- Forms the floor of the die in a press for chlorine tablets, and lifts each tablet out.
- Datum: the die's top face, z = 0. The die's bore is 76 mm and 210 mm long. Raised, the punch ends at z = 0; it drops by up to 200 mm for filling.
- It stands on the lower platen, whose top is at z = -240 with the punch raised. A 97 mm pocket there lets it in by 4 mm, onto a hardened plate.
- A loose retaining ring, 77 mm bore, slips over the punch from above. It grips at z = -229, inside a 97 mm recess, where its bore has a 1 mm chamfer.
- The die, not the platen, must centre the punch.
- Loads: 588 kN down; up to 43 kN of pull if it sticks while lowering (7,245 mm² at 60 bar).
- About 1.9 million strokes a year in abrasive, corrosive granules.
- 60 a year, plus spares.

Granules that both wear and corrode call for a stainless steel that hardens, so the punch is 440C: turned, hardened and ground.

The tip is 75.86 mm, 0.07 mm a side in the die. Only the top 30 mm has that size. Below it the stem drops to 74 mm, so powder that gets past the tip falls through and doesn't grind along the whole bore. The stem is the weakest section: 588,000 N / 4,301 mm² = 137 MPa, low for hardened steel.

The head is 95.95 mm across and 15 mm high. It spreads the force on the hardened plate and gives the ring a shoulder to hold against the 43 kN pull. In the 97 mm pocket it floats by 0.5 mm a side: the tip is entered into the die first, and then the ring is tightened. A 2 mm radius eases the corner between stem and head. It is 78 mm across at the shoulder, and the ring's chamfer, 79 mm at its mouth, clears it.

The length is 240 + 4 = 244 mm. The tip passes the ring's 77 mm bore, so the ring can go on last.

The part in OpenSCAD (millimetres):

```openscad
// Lower punch, tip up. z = 0 is the underside of its head, 244 mm below the die's top face when raised.
// LOWER_PLATEN_Z and DIE_FACE_Z are heights above the floor.

$fn = 192;

SEAT_PLAY = 0.05;
LOWER_PLATEN_Z = 755;
LOWER_PLATEN_T = 75;
LOWER_PLATEN_TOP = LOWER_PLATEN_Z + LOWER_PLATEN_T;
TABLET_D = 76;
PUNCH_PLAY = 0.14;
PUNCH_LAND = 30;
PUNCH_STEM_D = 74;
DIE_FACE_Z = 1070;
PUNCH_HEAD_D = 96;
PUNCH_HEAD_H = 15;
PUNCH_PILOT = 4;

HEAD_FILLET = 2;
HEAD_CHAMFER = 1;

// Revolves (diameter, height) points about z.
module turned(profile) {
    rotate_extrude()
        polygon([for (p = profile) [p[0] / 2, p[1]]]);
}

length = DIE_FACE_Z - LOWER_PLATEN_TOP + PUNCH_PILOT;

tip = TABLET_D - PUNCH_PLAY;
head = PUNCH_HEAD_D - SEAT_PLAY;

turned(concat(
    [
        [0, 0],
        [head - 2 * HEAD_CHAMFER, 0],
        [head, HEAD_CHAMFER],
        [head, PUNCH_HEAD_H - HEAD_CHAMFER],
        [head - 2 * HEAD_CHAMFER, PUNCH_HEAD_H]
    ],
    // fillet between head and stem
    [for (i = [0 : 16]) let (a = 270 - 90 * i / 16) [
        PUNCH_STEM_D + 2 * HEAD_FILLET * (1 + cos(a)),
        PUNCH_HEAD_H + HEAD_FILLET * (1 + sin(a))
    ]],
    [
        [PUNCH_STEM_D, length - PUNCH_LAND - 4],
        [tip, length - PUNCH_LAND],
        [tip, length],
        [0, length]
    ]
));
```
